The shaft carries a servo's horn and takes its torque from a glass-filled nylon gear. z = 0 is the upper bearing's underside.
- Horn: 25-tooth spline, 5.9 mm across, z 3.5 to 7.5, held by an M3 screw that enters 5 mm from the top.
- Bearing: 6 mm bore, z 0 to 2.5. The cover with this bearing must lift off by hand, and the shaft needs about 0.2 mm of end float below it.
- The nylon gear's top face is at z -4.1. Below z -8.4 its middle is taken by a sensor drive.
- A wheel of 14.7 mm diameter turns 11 mm from the axis, between z -3.8 and -0.4.
- Loads at stall: 0.64 N m, and 64 N sideways at the spline's top.
- 100,000 a year.

Spline teeth only a third of a millimetre high and an M3 thread inside them call for steel. At this volume, metal injection moulding forms the spline and the driving ribs together. Only the hole, the thread and the journal are machined afterwards.

The journal is ground to 5.99 mm, so the bearing slides off by hand. Below it a 6.8 mm collar ends 0.2 mm short of the bearing, which sets the end float. It still clears the passing wheel by about 0.26 mm.

The lower 3.5 mm has 12 straight ribs, 6 mm over 5.2 mm, for the nylon to be moulded round. A 3 mm hollow in the end fills with nylon too. This is the weakest section in torsion: 640 x 2.6 / 63.8 = 26 MPa, which is low for this steel.

The thread is 5.5 mm deep, with the tap drill's hole 2 mm deeper. The mould parts at the collar, and from there the shaft only narrows toward the horn.

The model, in CadQuery:

```python
"""Output shaft. It is drawn from its lower end, z = 0, which lies 7.6 mm below the upper bearing's underside. HEIGHT and the constants that end in _Z are heights above the servo's underside."""

from math import cos, pi, radians, sin, tan
import cadquery as cq

HEIGHT = 39.9
DRAFT = 0.5
COVER_DRAFT = 1
FLOOR_FILLET = 0.3
SPLINE_TEETH, SPLINE_D, SPLINE_ROOT_D, SPLINE_L, SPLINE_LAND, SPLINE_CHAMFER = 25, 5.9, 5.25, 4, 0.12, 0.25
SPLINE_RUN_OUT = 0.4
THREAD_D, THREAD_PITCH, THREAD_SINK_D = 3, 0.5, 3.5
THREAD_L, DRILL_L, DRILL_POINT = 5.5, 7.5, 118
BEARING_W = 2.5
LOWER_BEARING_Z, UPPER_BEARING_Z, OUTPUT_FLOAT = 25.2, 36.4, 0.2
JOURNAL_D = 5.99
SEAT_RELIEF_H = 0.3
JAW_ROOT_Z, JAW_FLOOR_T = LOWER_BEARING_Z + BEARING_W + SEAT_RELIEF_H, 0.8
SHAFT_Z = JAW_ROOT_Z + JAW_FLOOR_T
SHAFT_L = HEIGHT + SPLINE_L - SHAFT_Z
SHAFT_CORE_D, SHAFT_CORE_H = 3, 3
WHEEL_Z = 27
WHEEL_FACE = 5.3
WHEEL_TOP_Z = WHEEL_Z + WHEEL_FACE
KNURL_RIBS, KNURL_D, KNURL_ROOT_D, KNURL_LAND, COLLAR_D = 12, 6, 5.2, 0.4, 6.8
KNURL_L, COLLAR_H = WHEEL_TOP_Z - SHAFT_Z, UPPER_BEARING_Z - OUTPUT_FLOAT - WHEEL_TOP_Z


def serration(z, count, tip_d, root_d, land):
    step = 2 * pi / count
    tip, root = land / tip_d, land / root_d
    tooth = [(tip_d, -tip), (tip_d, tip), (root_d, step / 2 - root), (root_d, step / 2 + root)]
    points = [(d / 2 * cos(k * step + angle), d / 2 * sin(k * step + angle)) for k in range(count) for d, angle in tooth]
    return cq.Workplane("XY", origin=(0, 0, z)).polyline(points).close()


def knurl_outline(z):
    return serration(z, KNURL_RIBS, KNURL_D, KNURL_ROOT_D, KNURL_LAND)


def spline_outline(z):
    return serration(z, SPLINE_TEETH, SPLINE_D, SPLINE_ROOT_D, SPLINE_LAND)


def shaft_core(z):
    return (
        cq.Workplane("XY", origin=(0, 0, z))
        .circle(SHAFT_CORE_D / 2)
        .extrude(SHAFT_CORE_H, taper=COVER_DRAFT)
        .faces(">Z")
        .edges()
        .fillet(FLOOR_FILLET)
    )


def turned(points, z=0):
    return cq.Workplane("XZ", origin=(0, 0, z)).polyline(points).close().revolve(360, (0, 0, 0), (0, 1, 0))


collar_top, spline_z = KNURL_L + COLLAR_H, SHAFT_L - SPLINE_L

# 25-tooth servo spline, 5.9 across
shaft = spline_outline(spline_z).extrude(SPLINE_L)
shaft = shaft.cut(turned([
    (SPLINE_D / 2 - SPLINE_CHAMFER, SHAFT_L),
    (SPLINE_D / 2 + SPLINE_CHAMFER, SHAFT_L - 2 * SPLINE_CHAMFER),
    (SPLINE_D / 2 + SPLINE_CHAMFER, SHAFT_L),
]))

# Collar, journal (a sliding fit in the MR106) with the cone on which the flutes run out, and the straight knurl that carries the nylon gear's torque
shaft = shaft.union(turned([
    (0, KNURL_L),
    (COLLAR_D / 2, KNURL_L),
    (COLLAR_D / 2 - COLLAR_H * tan(radians(DRAFT)), collar_top),
    (JOURNAL_D / 2, collar_top),
    (JOURNAL_D / 2, spline_z),
    (SPLINE_ROOT_D / 2 - SPLINE_LAND, spline_z + SPLINE_RUN_OUT),
    (0, spline_z + SPLINE_RUN_OUT),
]))
shaft = shaft.union(knurl_outline(0).extrude(KNURL_L))

# M3 for the horn screw, with the tap drill's hole below it
core_r = (THREAD_D - THREAD_PITCH) / 2
shaft = shaft.cut(turned([
    (0, 0),
    (0, -DRILL_L - core_r / tan(radians(DRILL_POINT / 2))),
    (core_r, -DRILL_L),
    (core_r, -THREAD_L),
    (THREAD_D / 2, -THREAD_L),
    (THREAD_D / 2, (THREAD_D - THREAD_SINK_D) / 2),
    (THREAD_SINK_D / 2, 0),
], SHAFT_L))
shaft = shaft.cut(shaft_core(0))

result = shaft
```
